Three phase leads of a 460 V servo motor, Ø1.4 and 4.2 apart, must pass a holding brake with a spinning armature on their way from a ring-shaped connection board to a socket, and this part keeps them safe and holds the socket upright. Heights count from the board's face and radii from the motor's axis: the leads run outward with their centres at 0.75 and turn up on a 4.2 bend to radius 26.4, where the socket's shoulder, 4 x 12.4 with R1.6 corners, sits at 23.6 and its tail, 2.3 x 10.7 and 3 long with 0.5° taper, points down. The brake fills radius 24, the housing leaves room out to 29.3, epoxy will stand 4.2 high round the foot, and 5,000 motors a year need one each.

A closed, stiff tube does both jobs, and PBT-GF30 V0 insulates, resists flame and moulds in thin walls. The tube takes the socket's own outline, 4 x 12.4, so the two run on flush. Its inner side lies at radius 24.4, 0.4 clear of the brake, and its outer corners reach about 28.8.

The wall is 0.85 at the top, where the socket's tail is glued in. Inside and outside both narrow by 0.5° toward the foot, so the tail's taper fits and the core draws out at the top.

At the foot an arch 10 wide and 3.8 high goes right through, and leaves two legs about 1 mm wide that stand on the board. The leads enter there and finish their bend inside the tube. Since the resin rises to 4.2, it covers the arch by 0.4, closes the opening and anchors the tube.

The model, in CadQuery:

```python
"""Lead guard."""

import cadquery as cq

FRAME = 70
DRAFT = 0.5
SHEETS = 51
SHEET_T = 0.5
STACK_AT = 28.5
STACK_L = SHEETS * SHEET_T
STACK_END = STACK_AT + STACK_L
RIM_H = 7.4
BOARD_AT = STACK_END + RIM_H
BOARD_T = 1
BOARD_END = BOARD_AT + BOARD_T
PHASE_LINK = (330, 3, 4.2, 1)
LINK_R, LINK_T, LINK_CORNER, GUARD_WALL, GUARD_ARCH_H = 26.4, 4, 1.6, 0.85, 3.8
SOCKET_AT = 86
PHASE_WIRE_D = 1.4


def ways(link):
    """Where each way of a link lies across it."""
    _, count, pitch, _ = link
    return [(k - (count - 1) / 2) * pitch for k in range(count)]


def link_outline(link, grow=0):
    """The section of a lead guard and its socket, on the X axis."""
    return (
        cq.Sketch()
        .rect(LINK_T + 2 * grow, 2 * ways(link)[-1] + LINK_T + 2 * grow)
        .vertices()
        .fillet(LINK_CORNER + grow)
    )


GUARD_L = SOCKET_AT - BOARD_END


def lead_guard(link):
    """A closed tube that stands on the board, takes the leads in by its arch and carries them past the brake."""
    arch = 2 * ways(link)[-1] + PHASE_WIRE_D + 0.2
    top = cq.Workplane("XY", origin=(LINK_R, 0, GUARD_L))
    body = top.placeSketch(link_outline(link)).extrude(-GUARD_L, taper=DRAFT)
    bore = top.placeSketch(link_outline(link, -GUARD_WALL)).extrude(GUARD_ARCH_H - GUARD_L, taper=DRAFT)
    opening = (
        cq.Workplane("YZ")
        .polyline([(-arch / 2 - 0.1, 0), (arch / 2 + 0.1, 0), (arch / 2, GUARD_ARCH_H), (-arch / 2, GUARD_ARCH_H)])
        .close()
        .extrude(FRAME, both=True)
    )
    return body.cut(bore).cut(opening)


result = lead_guard(PHASE_LINK)
```
